- Connects a battery module's main fuse to its plus terminal, 42 A continuous.
- Both joints are M8 bolts into nuts set flush in one flat nylon floor, 71 mm apart. Datum: the terminal bolt.
- At 71 mm the fuse's tag, 20 mm wide and 1.5 mm thick, lies on top.
- A 2.9 mm tapping screw in the floor, 16 mm from the datum towards the fuse, holds the part until the bolts are in.
- Between the bolts it passes under a wall, through a slot 2.4 mm deep.
- A cable lug sits on the terminal bolt and may be pulled outward with 156 N.
- Closed well, air around the module up to 50 °C; 30,000 pieces a year.

Both bolts stand on one floor, so the part can be a flat strip without bends: copper, 91 × 20 × 2 mm, blanked in a compound die and tinned for its bolted faces.

The width matches the fuse tag, so the tag bears fully. The 2 mm thickness leaves 0.4 mm in the slot. Between the bolts the weakest section is at a small screw hole: (20 - 3.4) × 2 = 33 mm², or 1.3 A/mm² at 42 A.

Only one small screw is used, but there are two 3.4 mm holes, placed symmetrically 39 mm apart. The bar then fits either way round and cannot be put in wrongly. The bolt holes are 8.4 mm. The corners are rounded to 2 mm.

The model, in FreeCAD:

```python
"""Fuse bar. The origin is midway between the bolts, 35.5 mm from the terminal bolt, on the underside."""

import FreeCAD as App
import Part
from FreeCAD import Vector

BAR_W = 20
BAR_T = 2
BAR_R = 2
BOLT_HOLE_D = 8.4
SMALL_HOLE_D = 3.4
EAR_Y = 16
LINK_PITCH = 71

length = LINK_PITCH + BAR_W
bar = Part.makeBox(length, BAR_W, BAR_T, Vector(-length / 2, -BAR_W / 2, 0))
corners = [
    e for e in bar.Edges
    if abs(e.Vertexes[0].X - e.Vertexes[1].X) < 1e-6
    and abs(e.Vertexes[0].Y - e.Vertexes[1].Y) < 1e-6
]
bar = bar.makeFillet(BAR_R, corners)

holes = []
for side in (-1, 1):
    # it fits either way round
    x = side * (LINK_PITCH / 2 - EAR_Y)
    holes.append(Part.makeCylinder(SMALL_HOLE_D / 2, BAR_T + 2, Vector(x, 0, -1)))
    x = side * LINK_PITCH / 2
    holes.append(Part.makeCylinder(BOLT_HOLE_D / 2, BAR_T + 2, Vector(x, 0, -1)))
bar = bar.cut(holes)

result = bar
Part.show(result)
```
